Two of these discs work side by side in a robot joint reducer, half an orbit apart. Three cranks make each one orbit inside a ring of pins, and it must turn once, backwards, in 39 orbits. Both discs should be the same part.

- Pins: 40, of 7 mm, on a 165 mm circle.
- Orbit radius: 1.5 mm.
- Cranks: on a 47.5 mm radius at 0°, 120°, 240°; the rollers on them measure 44 mm outside and 12 mm in width, and run directly in the disc.
- Three pillars, which turn with the disc but do not orbit, pass through midway between cranks: radii 30 to 63, 45° wide, corners of 10 mm, with a 0.5 mm fillet at the root.
- A 25 mm shaft passes through the centre.
- Both discs share a 24.2 mm gap between guide faces.
- Torque per disc: 540 N m rated, 2,695 N m in an emergency stop.
- Play at the pins counts in microns; grease must pass through.
- 10,000 a year.

One turn in 39 orbits among 40 pins means 39 lobes. With an orbit of 1.5 mm their tips lie on 161 mm and their roots on 155 mm.

Pins press on the lobes and rollers run in the bores, so the disc is hardened right through: 100Cr6, forged, machined with stock, hardened and ground. The lobes are form-ground last, from the finished bores. The flank stands back 0.002 mm where a pin's lever is longest, and 0.008 mm at tips and valleys for grease and heat.

At 12 mm wide, the disc carries the rollers over their full length, and the pair keeps 0.2 mm of end play.

The lobes are turned a quarter pitch from the bores. A disc turned over therefore meshes half an orbit on, and one pattern serves both places.

The windows clear the pillars by 2 mm, which leaves 0.5 mm in orbit, just enough for their root fillets, and a rim 12.5 mm deep under the valleys. Six 6.6 mm holes pass grease.

CAD program (CadQuery, mm):

```python
"""Cycloid disc."""

import math
import cadquery as cq

CRANKS = 3
CRANK_R = 47.5
PINS, PIN_D, PIN_CIRCLE = 40, 7, 165
LOBES = PINS - 1
THROW = 1.5  # eccentricity
DISC_W, DISC_HOLE_D = 12, 43  # wide enough for lobes and rollers to stay under 4000 MPa in an emergency stop
CLAMP_HOLE_D, CLAMP_HOLE_R, CLAMP_HOLE_ANGLE = 6.6, 67, 28  # grease and clamping holes, one on each side of every crank
DISC_RELIEF, TIP_RELIEF = 0.002, 0.008  # off the form-ground flank where a pin's lever is longest, and off tips and valleys, for grease and heat
LOBE_PHASE = 90 / LOBES  # a quarter pitch, so that a disc turned over meshes half an orbit on
ECCENTRIC_D = 32
ROLLER_D = 6
DISC_BORE_D = ECCENTRIC_D + 2 * ROLLER_D
PILLAR_INNER_R, PILLAR_OUTER_R, PILLAR_SPAN, PILLAR_CORNER = 30, 63, 45, 10  # they leave the discs a rim 12.5 deep
WINDOW_ROOM = THROW + 0.5  # round each pillar
CRANK_ANGLES = [k * 360 / CRANKS for k in range(CRANKS)]
PILLAR_ANGLES = [angle + 180 / CRANKS for angle in CRANK_ANGLES]


def polar(radius, angle):
    return radius * math.cos(math.radians(angle)), radius * math.sin(math.radians(angle))


CRANK_PLACES = [polar(CRANK_R, angle) for angle in CRANK_ANGLES]
CLAMP_PLACES = [polar(CLAMP_HOLE_R, angle + side * CLAMP_HOLE_ANGLE) for angle in CRANK_ANGLES for side in (-1, 1)]


def cycloid_point(angle):
    """The disc's flank where a pin touches it, angle degrees on from a valley."""
    path_x, path_y = (a - b for a, b in zip(polar(PIN_CIRCLE / 2, LOBE_PHASE + angle), polar(THROW, LOBE_PHASE + PINS * angle)))
    out_x, out_y = (a - b for a, b in zip(polar(PIN_CIRCLE / 2, LOBE_PHASE + angle), polar(PINS * THROW, LOBE_PHASE + PINS * angle)))
    lean = math.cos(math.atan2(out_y, out_x) - math.radians(LOBE_PHASE + angle))  # 1 on tips and valleys
    steepest = math.cos(math.asin(2 * PINS * THROW / PIN_CIRCLE))
    gap = DISC_RELIEF + (TIP_RELIEF - DISC_RELIEF) * (lean - steepest) / (1 - steepest)
    inward = (PIN_D / 2 + gap) / math.hypot(out_x, out_y)
    return path_x - inward * out_x, path_y - inward * out_y


def pillar_outline(room=0.0):
    """The three pillars, each a ring sector with round corners, grown all round by room."""
    inner_r, outer_r = PILLAR_INNER_R - room, PILLAR_OUTER_R + room
    # the sides move out parallel to themselves
    inner_angle, outer_angle = (PILLAR_SPAN / 2 + math.degrees(math.asin(room / r)) for r in (inner_r, outer_r))
    one = (
        cq.Workplane("XY")
        .moveTo(*polar(inner_r, -inner_angle))
        .lineTo(*polar(outer_r, -outer_angle))
        .threePointArc((outer_r, 0), polar(outer_r, outer_angle))
        .lineTo(*polar(inner_r, inner_angle))
        .threePointArc((inner_r, 0), polar(inner_r, -inner_angle))
        .wire()
        .val()
    )
    one = one.fillet2D(PILLAR_CORNER + room, one.Vertices())
    return [one.rotate(cq.Vector(0, 0, 0), cq.Vector(0, 0, 1), angle) for angle in PILLAR_ANGLES]


pitch, steps = 360 / LOBES, 24
crowded = [(1 - math.cos(math.pi * k / steps)) / 2 for k in range(steps + 1)]  # close together in the valleys
windows = pillar_outline(WINDOW_ROOM)

disc = cq.Workplane("XY")
for lobe in range(LOBES):
    disc = disc.spline([cycloid_point((lobe + share) * pitch) for share in crowded])
disc = (
    disc.wire()
    .newObject(windows)
    .toPending()
    .pushPoints([(0, 0)])
    .circle(DISC_HOLE_D / 2)
    .pushPoints(CRANK_PLACES)
    .circle(DISC_BORE_D / 2)
    .pushPoints(CLAMP_PLACES)
    .circle(CLAMP_HOLE_D / 2)
    .extrude(DISC_W / 2, both=True, clean=False)
)
disc = (
    disc.edges("%CIRCLE")
    .filter(lambda e: abs(e.radius() - DISC_BORE_D / 2) < 1e-4 and abs(abs(e.Center().z) - DISC_W / 2) < 1e-4)
    .chamfer(0.3)
)

result = disc
```
